- Closes the hatch of a field robot's hull and carries everything above it.
- Datum: middle of the hatch, x along the robot. The hatch is 348 x 276 mm in a flat frame of 416 x 320 mm.
- Foam lies on the frame. Twelve 11 mm bosses stand 2 mm above it, tapped M5, at x -145, -55, 35 and 125 with y ±149, and at (±185, ±60).
- Two 30 mm wide rails lie on top at y ±115. Each is held from below by M6 screws at x ±120, with 11 mm sealing washers.
- Load: 570 N in all, doubled for jolts, entering the rails at x ±176.
- Rain, mud, hose-down. It comes off for service.
- 50 a year.

Load, sealing and low mass all meet in one flat plate. I cut it by laser from 4 mm 5052 aluminium and powder-coat it; at this volume no pressing tool pays.

The outline follows the frame, 416 x 320 mm with 4 mm corners, so the foam is covered to its edge. Twelve 5.5 mm holes meet the bosses. These stop the plate at 2 mm, whatever the screws are tightened to, and the foam isn't crushed.

The rails' loads enter 2 mm outside the hatch's ends, near the frame. Each corner takes 285 N with jolts. Taken as a 50 mm strip over the 107 mm between the nearest bosses at the worst corner, the plate sees 285 × 107 / 4 / 133 = 57 MPa, well below the alloy's yield.

Four 6.6 mm holes take the rail screws. They are the only openings over the hatch, and the sealing washers close them.

The part in build123d (millimetres):

```python
"""Lid."""

from build123d import *

LEFT, RIGHT = -1, 1
SIDES = (LEFT, RIGHT)
CLEAR = {3: 3.4, 4: 4.5, 5: 5.5, 6: 6.6, 8: 8.4, 10: 10.5}  # clearance hole for each screw
HULL_HALF = 160
FRAME_L = 416
LID_T = 4
SIDE_SCREWS_X, SIDE_SCREWS_Y = (-145, -55, 35, 125), 149
END_SCREWS = [(x, y) for x in (-185, 185) for y in (-60, 60)]
SIDE_SCREWS = [(x, side * SIDE_SCREWS_Y) for side in SIDES for x in SIDE_SCREWS_X]
LID_SCREWS = SIDE_SCREWS + END_SCREWS
PAYLOAD_RAIL_Y = 115
PAYLOAD_FEET_X = (-120, 120)
HIGH = (Align.CENTER, Align.CENTER, Align.MAX)


def drill(spots, d, depth=None, plane=Plane.XY):
    """Holes against the plane's normal: right through, or so deep."""
    with Locations(plane), Locations(*spots):
        Cylinder(d / 2, depth or 2000, align=HIGH if depth else Align.CENTER, mode=Mode.SUBTRACT)


with BuildPart() as lid:
    with BuildSketch():
        RectangleRounded(FRAME_L, 2 * HULL_HALF, 4)
    extrude(amount=LID_T)
    drill(LID_SCREWS, CLEAR[5])
    drill([(x, side * PAYLOAD_RAIL_Y) for side in SIDES for x in PAYLOAD_FEET_X], CLEAR[6])

result = lid.part
```
